- Closes the switch compartment of a floor pedal and keeps falling parts off the pedal.
- Datum: unit's rear edge x 0, centreline y 0, floor z 0; mm.
- Compartment rim: z 38, 80 × 78, corner radius 6.5, centred on x 46, with solid corners 15 × 8. A 2 mm rubber gasket lies on it, to be squeezed to 1.6.
- M4 tapped holes in the rim: x 12.5 and 79.5, y ±34.8.
- Live terminals: x 15 to 62, y −8 to 0, up to z 61.5 when wired; 3 mm of air needed. An insulating sheet beside them reaches z 61.5 over x 12 to 65.
- Pedal tread: top at z 26, x 90 to 180. Shoes need all the room over it that can be had.
- Limits: under 75 high, 110 wide.
- Load: 700 N from a sole, centred at x 141.
- Spatter and dripping coolant; must be earthed.
- 30,000 a year.

One die casting in aluminium A380 does both jobs, and the guard needs no joint at its most loaded place. It is powder coated, with bare screw wells so that the screws earth it.

The dome's inside is at z 65.5, 4 mm above the wired terminals. The guard's top is at 73 and its 2 mm roof leaves 45 mm over the tread at the mouth. Its sides stay open, because a boot is about as wide as the unit.

The guard is a cantilever: 700 N acts 55 mm ahead of the compartment's front. Five 3 mm ribs stand under the roof, deep at the rear wall and running out to nothing at the mouth, where the shoe needs the height. A whole foot's load on one front corner would still bend it.

The guard runs to x 180, and its ribs with it, because the tread ends at 179.5. A guard that ended at x 156.5 would bear the sole at x 141 but leave 23 mm of tread open, and a part that falls there can press the pedal and start the machine. On the longer guard a sole can stand at x 165, 79 mm ahead of the compartment's front, which puts about 100 N/mm² into the ribs; A380 yields at about 160.

Beside each screw a 4 mm stud, 1.6 mm tall, lands on the rim and fixes the gasket's squeeze. The flange overhangs the rim by 2.8 mm at the sides and rear to shed drips; at the front, under the guard's roof, it stands out only 0.5 mm.

The part in CadQuery (millimetres):

```python
"""Cover."""

from math import copysign, radians, tan
import cadquery as cq

WALL = 2.5
COVER_WALL = 2
CORE_DRAFT = 3
CLEAR = {3: 3.4, 4: 4.5, 5: 5.5}  # clearance holes for screws
LENGTH = 193
BOX_X, BOX_L, BOX_W, BOX_R, RIM = 46, 80, 78, 6.5, 38
CORNER_L = 15
SCREW_INSET_X = 6.5
SCREW_INSET_Y = 4.2
COVER_SCREWS = [(BOX_X + i * (BOX_L / 2 - SCREW_INSET_X), j * (BOX_W / 2 - SCREW_INSET_Y)) for i in (-1, 1) for j in (-1, 1)]
GASKET_T = 2
SEAT = RIM + 0.8 * GASKET_T
STUD_D, STUD_PITCH = 4, 5  # a stud beside each screw lands on the base and holds the gasket's squeeze at 20 %
STUDS = [(x + copysign(STUD_PITCH, BOX_X - x), y) for x, y in COVER_SCREWS]
OVERHANG, FLANGE_TOP = 2.8, 46
SCREW_SEAT, SCREW_WELL_D = SEAT + 3.5, 9
DOME_REAR, DOME_W, DOME_TOP = 8, 57, 67.5  # it leaves 4 mm of air over a wired terminal
GUARD_REAR, GUARD_FRONT, GUARD_R = 84.5, 180, 11  # it covers the whole tread, which ends at x 179.5
GUARD_REAR_W, GUARD_W = 98, 102  # it widens toward its mouth
GUARD_TOP, BRIM = 73, 66.5  # the mouth is 45 mm clear over the tread, and 56 when that is pressed
COVER_EDGE = [(0, SEAT), (GUARD_REAR + 3.5, SEAT, 0.5), (GUARD_REAR + 4.5, BRIM - 12, 15),
              (GUARD_REAR + GUARD_R + 1.5, BRIM, 4), (GUARD_FRONT + 5, BRIM + 3)]
GUARD_RIBS, GUARD_RIB_PITCH, GUARD_RIB_T = 5, 13.5, 3  # knees under the guard, which run out at its mouth
GUARD_RIB_EDGE = [(GUARD_REAR, SEAT + 4), (GUARD_REAR + 15, BRIM - 6, 20), (GUARD_FRONT + 2, GUARD_TOP - COVER_WALL)]


def lean(height, angle):
    return height * tan(radians(angle))


def drafted(sketch, start, end, angle, edge):
    """A sketch carried up from one height to another, narrowing by its draft, with the far edge rounded."""
    body = cq.Workplane("XY", origin=(0, 0, start)).placeSketch(sketch).extrude(end - start, taper=angle)
    return body.faces(">Z").edges().fillet(edge)


def pin(x, y, d, start, end, angle=CORE_DRAFT):
    """A round boss or cored hole, d across at its start."""
    height = abs(end - start)
    return cq.Solid.makeCone(d / 2, d / 2 - lean(height, angle), height,
                             cq.Vector(x, y, start), cq.Vector(0, 0, copysign(1, end - start)))


def under(line):
    """All that lies under a side profile of (x, z) and (x, z, radius) corners."""
    start = (-60, line[0][1])
    side = cq.Sketch().polygon([start, (-60, -40), (260, -40), (260, line[-1][1]), *[p[:2] for p in line[::-1]], start])
    for x, z, radius in line[1:-1]:
        side = side.reset().vertices(cq.selectors.NearestToPointSelector((x, z, 0))).fillet(radius)
    return cq.Workplane("XZ").placeSketch(side.reset()).extrude(100, both=True)


def plate(x0, x1, width, radius):
    return cq.Sketch().push([((x0 + x1) / 2, 0)]).rect(x1 - x0, width).reset().vertices().fillet(radius).reset()


def rim(grow):
    return plate(BOX_X - BOX_L / 2 - grow, BOX_X + BOX_L / 2 + grow, BOX_W + 2 * grow, BOX_R + grow)


def guard(inset):
    """The guard's outer body, or the room under it."""
    rear, front = GUARD_REAR + inset, GUARD_FRONT + 10
    rear_y, front_y = GUARD_REAR_W / 2 - inset, GUARD_W / 2 - inset
    plan = (
        cq.Sketch()
        .polygon([(rear, -rear_y), (front, -front_y), (front, front_y), (rear, rear_y), (rear, -rear_y)])
        .vertices("<X")
        .fillet(GUARD_R - inset)
        .reset()
    )
    return drafted(plan, SEAT, GUARD_TOP - inset, 2, edge=4 - inset)


def guard_ribs():
    """Ribs with rounded roots: what is left of the room under the guard when the bays between them are taken out."""
    top = GUARD_TOP - COVER_WALL
    root = GUARD_RIB_T / 2
    foot = root - lean(top - SEAT, 2)
    bays = guard(COVER_WALL)
    for i in range(GUARD_RIBS):
        y = (i - (GUARD_RIBS - 1) / 2) * GUARD_RIB_PITCH
        bays = bays.cut(
            cq.Workplane("YZ")
            .polyline([(y - foot, SEAT), (y + foot, SEAT), (y + root, top), (y - root, top)])
            .close()
            .extrude(LENGTH)
        )
    # the edges where the ribs meet the guard's roof and rear wall
    bays = bays.edges().filter(
        lambda e: e.Center().z > SEAT + 1
        and e.Center().x < GUARD_FRONT
        and abs(e.Center().y) < GUARD_RIB_PITCH * (GUARD_RIBS - 1) / 2 + GUARD_RIB_T
        and e.BoundingBox().ylen < 2
    ).fillet(0.8)
    return guard(COVER_WALL).cut(bays).cut(under(GUARD_RIB_EDGE))


def cover_rooms():
    """The hollows of flange, dome and guard, and the cored screw holes."""
    flange = plate(BOX_X - BOX_L / 2 + CORNER_L, BOX_X + BOX_L / 2 - CORNER_L, BOX_W - 2 * WALL, 2.5)
    dome = plate(DOME_REAR + COVER_WALL + 0.2, BOX_X + BOX_L / 2 - WALL - 0.2, DOME_W - 2 * COVER_WALL, 3.5)
    return [drafted(flange, SEAT, FLANGE_TOP - COVER_WALL, CORE_DRAFT + 2, edge=1), drafted(dome, SEAT, DOME_TOP - COVER_WALL, 2, edge=2), guard(COVER_WALL),
            *[pin(x, y, CLEAR[4] + 0.3, SEAT, SCREW_SEAT, 2.5) for x, y in COVER_SCREWS]]


# dome and guard, with a fillet where the dome runs into the guard's rear wall
cover = drafted(plate(DOME_REAR, GUARD_REAR + 15, DOME_W, 6), SEAT, DOME_TOP, 2, edge=4).union(guard(0))
cover = cover.edges(
    cq.selectors.BoxSelector(
        (GUARD_REAR - 1, -DOME_W / 2 - 1, SEAT - 1), (GUARD_REAR + 2, DOME_W / 2 + 1, DOME_TOP + 1), boundingbox=True
    )
).fillet(3)

# flange, with a fillet where dome and guard rise from its top
cover = cover.union(drafted(rim(OVERHANG), SEAT, FLANGE_TOP, CORE_DRAFT, edge=1.5))
cover = cover.edges(
    cq.selectors.BoxSelector(
        (DOME_REAR, -BOX_W / 2, FLANGE_TOP - 0.01), (GUARD_REAR + 1, BOX_W / 2, FLANGE_TOP + 1), boundingbox=True
    )
).fillet(1.5)

for x, y in COVER_SCREWS:
    cover = cover.cut(pin(x, y, SCREW_WELL_D, FLANGE_TOP + 0.1, SCREW_SEAT))
for room in [*cover_rooms(), under(COVER_EDGE)]:
    cover = cover.cut(room)
cover = cover.union(guard_ribs())
cover = cover.intersect(drafted(plate(-20, GUARD_FRONT + 1, GUARD_W + 2, 8), SEAT, GUARD_TOP, 2, edge=0.8))
for x, y in STUDS:
    cover = cover.union(pin(x, y, STUD_D, SEAT, RIM))

result = cover
```
